Each pole of a small 230 V terminal needs a metal piece that joins a supply core to a fan lead.

- It slides into a plastic tunnel 6.1 mm square and 21 mm long. The tunnel's floor is the datum.
- Cores up to 2.5 mm² arrive at one end through a funnel 2.9 mm wide at its exit, centred 2.4 mm above the floor. A lead with a thin ferrule enters at the other end on the same line.
- Two M3 clamping screws with round points come from above, 2.4 and 15.6 mm from the tunnel's funnel end. They are tightened to 0.8 Nm.
- Current 0.1 A; the circuit's breaker is 6 A.
- Indoor air, up to 60 °C, some damp.
- Three per fan, 150,000 a year.

Tightening decides this part, since 6 A is little for any brass bar that fits. The screw bears on its round point, not under its head, so the usual torque factor of 0.2 falls to about 0.1. At 0.8 Nm an M3 screw then presses with up to about 0.8 / (0.1 x 0.003) = 2,670 N, and its thread has only the metal above the wire's bore. With the bore 3.1 mm wide and centred 2.4 mm up, a 6 mm bar leaves 2.05 mm of thread, four turns. Over that cylinder the shear is 2,670 / (π x 3 x 2.05) = 138 MPa, which brass C360 bears, as its shear strength is some 200 MPa. A bore in the middle of the bar would leave 1.45 mm.

The price is a floor of 0.85 mm under the bore, which takes the same 2,670 N and needs a tightening test.

I saw 18 mm lengths from 6 mm square drawn bar, so the outside needs no machining. One hole goes right through for both wires, and two are drilled and tapped from above. Nickel plating keeps the contact faces clean in damp air.

The part in CadQuery (millimetres):

```python
"""Terminal insert."""

import cadquery as cq

INSERT_L = 18
INSERT_W = 6
INSERT_H = 6
WIRE_BORE = 3.1
BORE_Z = 2.4
CLAMP_D = 3
CLAMP_PITCH = 13.2

wire_bore = (
    cq.Workplane("YZ")
    .center(0, BORE_Z)
    .circle(WIRE_BORE / 2)
    .extrude(INSERT_L / 2, both=True)
)

result = (
    cq.Workplane("XY")
    .box(INSERT_L, INSERT_W, INSERT_H, centered=(True, True, False))
    .cut(wire_bore)
    .faces(">Z")
    .workplane(origin=(0, 0, INSERT_H))
    .pushPoints([(-CLAMP_PITCH / 2, 0), (CLAMP_PITCH / 2, 0)])
    .hole(CLAMP_D, INSERT_H - BORE_Z)
)
```
